A sub-GHz ranging beacon sits on the outside of a robot's sheet-metal tower and needs a cover against sun, rain and knocks from branches. The radio signal must get out through it.

Datum: a point on the upright sheet, x across, y up.
- Beacon: 46 × 34 mm, 12 mm high, stuck to the sheet with its middle at (0, 4).
- Its lead goes through the sheet at (31, 4), in a bush with an 11 mm rim that stands 1.5 mm high.
- The sheet has two M3 threads, at (−34, 25) and (34, −25). They are in nuts pressed in from behind, and end 3.8 mm below the sheet's outer face.

The cover must come off from outside with a hex key. Ten a year, one on each robot.

Metal would shut the signal in, so the cover is plastic, and ASA stands up to sunlight. At ten a year it is printed.

It is an open box, 84 × 66 × 24 mm. Walls are 2.5 mm and the face 2.4 mm. Inside, 21.6 mm of depth leaves almost 10 mm above the beacon for its lead to bend. The size follows from the two screws and the bush, which all have to lie inside the outline.

Solid corners stand round the two screws only; the other two stay hollow. The M3 heads sink 19 mm into them and rest on 5 mm of plastic, so a 10 mm screw reaches the thread and no head sticks out to catch a branch.

A bare rim flat on the sheet lets water running down the tower creep in behind the top edge, and a closed lower wall keeps it in. So a gasket of 2 mm self-adhesive closed-cell rubber is stuck under the rim and both solid corners, and a 5 mm drain hole through the middle of the lower wall lets out what still gets past.

The rim stands 1 mm off the sheet. Only a 6 mm ring round each screw touches it, so the gasket is squeezed to 1 mm however hard the screws are tightened. It has a 6 mm hole for each ring, with at least 2.4 mm of rubber left round it against water that comes in along the screw. The rubber has to be soft: a stiff one would push the two corners without screws off the sheet. The screws reach 10 − 5 = 5 mm past the sheet's outer face, through the whole thread.

It prints face down: the open side is then on top, the cavity needs no support, and the face comes out smooth. The drain hole's 5 mm arch carries itself. Only the two screw seats hang, as 1.3 mm ledges over their 6 mm bores: print a 0.3 mm skin across each bore at the seat, and drill it out to 3.4 mm. The model doesn't have these skins yet: its 3.4 mm holes are still open. The face has a 1 mm chamfer round its edge and the upright corners a 4 mm radius.

CAD program (FreeCAD, mm):

```python
"""Beacon housing."""

import FreeCAD as App
import Part
from FreeCAD import Vector

CLEAR = {2: 2.4, 2.5: 2.9, 3: 3.4, 4: 4.5, 5: 5.5, 6: 6.6, 8: 9}
CAP_HEAD = {2: 3.8, 2.5: 4.5, 3: 5.5, 4: 7, 5: 8.5, 6: 10, 8: 13}
BEACON = (84, 66, 24)
BEACON_SCREWS = [(-34, 25), (34, -25)]


def rounded_box(length, width, height, radius, x=0, y=0):
    box = Part.makeBox(length, width, height, Vector(x - length / 2, y - width / 2, 0))
    return box.makeFillet(radius, [e for e in box.Edges if e.BoundBox.ZLength > height / 2])


def counterbored(m, points, depth, seat):
    down = Vector(0, 0, -1)
    holes = []
    for p in points:
        hole = Part.makeCylinder(CLEAR[m] / 2, depth, Vector(*p), down)
        head = Part.makeCylinder((CAP_HEAD[m] + 0.5) / 2, seat, Vector(*p), down)
        holes.append(hole.fuse(head))
    return holes


BEACON_HOLES = counterbored(3, [(*p, BEACON[2]) for p in BEACON_SCREWS], BEACON[2], BEACON[2] - 5)
BEACON_DRAIN = Part.makeCylinder(5 / 2, 4, Vector(0, -BEACON[1] / 2, BEACON[2] / 2), Vector(0, 1, 0))  # through the lower wall
BEACON_GAP, BEACON_STOP_D = 1, 6  # room for the squeezed gasket, and the rings round the screws that keep it

housing = rounded_box(*BEACON, 4)
housing = housing.makeChamfer(1, [e for e in housing.Edges if e.CenterOfMass.z > BEACON[2] - 0.01])

depth = BEACON[2] - 2.4
cavity = rounded_box(BEACON[0] - 5, BEACON[1] - 5, depth, 1.5)
for x, y in BEACON_SCREWS:
    cavity = cavity.cut(rounded_box(15, 15, depth, 5, x * 1.06, y * 1.08))
housing = housing.cut(cavity)

# the rim stands back from the sheet, all but the rings round the screws
rim = Part.makeBox(2 * BEACON[0], 2 * BEACON[1], BEACON_GAP, Vector(-BEACON[0], -BEACON[1], 0))
for x, y in BEACON_SCREWS:
    rim = rim.cut(Part.makeCylinder(BEACON_STOP_D / 2, BEACON_GAP, Vector(x, y, 0)))
housing = housing.cut(rim)

for hole in [*BEACON_HOLES, BEACON_DRAIN]:
    housing = housing.cut(hole)

result = housing.removeSplitter()
Part.show(result)
```
